- Drives a deep-sea thruster equally ahead and astern: up to 110 N at 2,300 r/min, for about 1.5 N m. A jam can put 3 N m on one blade tip.
- Datum: rear face of the fixed 46 mm collar; distances run aft.
- A fixed bush, 37.75 mm across, reaches from 0 to 5.5 mm. The hub runs on it in water with 0.25 mm of play.
- A knurled magnet yoke, 40.54 mm across, is pressed in from the rear and sits from 8 to 24 mm.
- A 316 liner closes the magnet space. Its 31.6 mm tube ends at 6.8 mm and is welded there; its 43 mm flange is welded to the hub at 25.5 mm.
- With its end play centred, the hub may come within 1.1 mm of the collar. The play takes it 0.2 mm nearer, and wear of the thrust bearing may use up the other 0.9.
- Guard: 140 mm inside.
- Salt water with sand.
- 350 a year.

Thrust has to be the same both ways, so each blade section is a full oval with like edges. Three blades of 125 mm diameter clear the guard by 7.5 mm. I estimate that a pitch of 105 mm absorbs the 1.5 N m.

The liner is welded on, so the hub is 316 too. It is 43 mm across to continue the liner's flange. A 40.5 mm bore grips the yoke, a 1.2 mm lip stops it and takes the front weld, and a 38 mm mouth runs on the bush.

Near the root the blade is 25 mm wide and 3.7 thick. A third of 110 N acting 19 mm further out gives about 20 MPa; 3 N m at one tip gives about 30. The tip thins to 1.3 mm, and the root flares into the hub.

At 350 a year I mill it from a turned disc, one side at a time, then bore and polish it. That needs no casting tool.

The part in CadQuery (millimetres):

```python
"""Propeller. Z runs forward along the axis; the collar's rear face is at z = -12.5."""

import math
import cadquery as cq

SLIP = 0.04  # added to the lip's bore, as play round the liner's tube
LEAD = 0.3  # lead-in chamfer
PROPELLER_D = 125
BLADES = 3
BLADE_PITCH = 105
BLADE_AT = -22
HUB_D, HUB_REAR_AT, HUB_FRONT_AT = 43, -38, -13.6
HUB_BORE, HUB_LIP_T, HUB_MOUTH_D, HUB_MOUTH_LEAD = 40.5, 1.2, 38, 0.5
BLADE_ROWS = [(21.4, 31.4, 10.1), (21.6, 29.6, 8.3), (22.1, 27.8, 6.5), (22.9, 26.3, 5.0), (23.9, 25.4, 4.1), (25.1, 25.2, 3.7), (26.6, 26.2, 3.5),
              (28.6, 28.3, 3.3), (31.5, 31.2, 3.1), (35.5, 34.7, 2.8), (41, 38, 2.4), (48, 40.3, 1.9), (55, 40.5, 1.5),
              (59.5, 39.7, 1.4), (62, 37.6, 1.3), (63.5, 33, 1.2)]
MAGNET_FRONT_AT = -20.5
LINER_D = 31.6
HUB_LIP_AT = MAGNET_FRONT_AT + HUB_LIP_T


def polar(radius, degrees):
    return radius * math.cos(math.radians(degrees)), radius * math.sin(math.radians(degrees))


def blade_point(a, radius, chord, thickness):
    """A point of a full oval, alike at both edges, that lies along the left-hand helix on the cylinder of this radius."""
    slope = -math.atan(BLADE_PITCH / (2 * math.pi * radius))
    along, across = chord / 2 * math.cos(a), thickness / 2 * math.sin(a) * (1 + 0.35 * math.cos(a) ** 2)
    arc = along * math.cos(slope) - across * math.sin(slope)
    return cq.Vector(*polar(radius, math.degrees(arc / radius)), BLADE_AT + along * math.sin(slope) + across * math.cos(slope))


def blade_section(side, *sizes, flat_at=None, count=16):
    """The face (side 0) or the back (side 1) of one section, laid flat at x = flat_at if that is given."""
    def point(step):
        p = blade_point(math.pi * (side + step / count), *sizes)
        return p if flat_at is None else cq.Vector(flat_at, p.y, p.z)

    steps, tangents = list(range(count + 1)), [(point(k + 0.01) - point(k - 0.01)) * (1 / 0.02) for k in (0, count)]
    return cq.Edge.makeSpline([point(k) for k in steps], tangents, parameters=steps, scale=False)


def blade():
    """Face and back are lofted through the sections and run on to a flat at each end; root and tip are trimmed later."""
    run_of_sizes = cq.Edge.makeSpline([cq.Vector(radius, chord / 2, thickness / 2) for radius, chord, thickness in BLADE_ROWS])
    rows = [(row.x, 2 * row.y, 2 * row.z) for row in (run_of_sizes.positionAt(k / 40) for k in range(41))]
    faces = []
    for side in (0, 1):
        sections = [cq.Wire.assembleEdges([blade_section(side, *row)]) for row in rows]
        faces += cq.Solid.makeLoft(sections).Faces()
    for row, flat_at in ((rows[0], HUB_D / 4), (rows[-1], PROPELLER_D)):
        flats = [blade_section(side, *row, flat_at=flat_at) for side in (0, 1)]
        faces += [cq.Face.makeRuledSurface(blade_section(side, *row), flats[side]) for side in (0, 1)]
        faces.append(cq.Face.makeFromWires(cq.Wire.assembleEdges(flats)))
    return cq.Solid.makeSolid(cq.Shell.makeShell(faces)).fix()


HUB_INSIDE = [(HUB_BORE + 2 * LEAD, HUB_REAR_AT), (HUB_BORE, HUB_REAR_AT + LEAD), (HUB_BORE, MAGNET_FRONT_AT), (LINER_D + SLIP + 2 * LEAD, MAGNET_FRONT_AT),
              (LINER_D + SLIP, MAGNET_FRONT_AT + LEAD), (LINER_D + SLIP, HUB_LIP_AT), (HUB_MOUTH_D, HUB_LIP_AT), (HUB_MOUTH_D, HUB_FRONT_AT - HUB_MOUTH_LEAD),
              (HUB_MOUTH_D + 2 * HUB_MOUTH_LEAD, HUB_FRONT_AT)]

one_blade = cq.Workplane(obj=blade()).intersect(
    cq.Workplane("XY").cylinder(100, PROPELLER_D / 2).rotate((0, 0, 0), (0, 0, 1), 180)
)

propeller = (
    cq.Workplane("XY", origin=(0, 0, HUB_REAR_AT))
    .circle(HUB_D / 2)
    .extrude(-HUB_REAR_AT)
    .rotate((0, 0, 0), (0, 0, 1), 60)
)
for k in range(BLADES):
    propeller = propeller.union(one_blade.rotate((0, 0, 0), (0, 0, 1), k * 360 / BLADES))

in_front = cq.Workplane("XY", origin=(0, 0, HUB_FRONT_AT)).rect(2 * PROPELLER_D, 2 * PROPELLER_D).extrude(50)
hub_inside = (
    cq.Workplane("XZ")
    .polyline([(d / 2, z) for d, z in [(0, HUB_REAR_AT), *HUB_INSIDE, (0, HUB_FRONT_AT)]])
    .close()
    .revolve(360, (0, 0, 0), (0, 1, 0))
)

result = propeller.cut(in_front).cut(hub_inside)
```
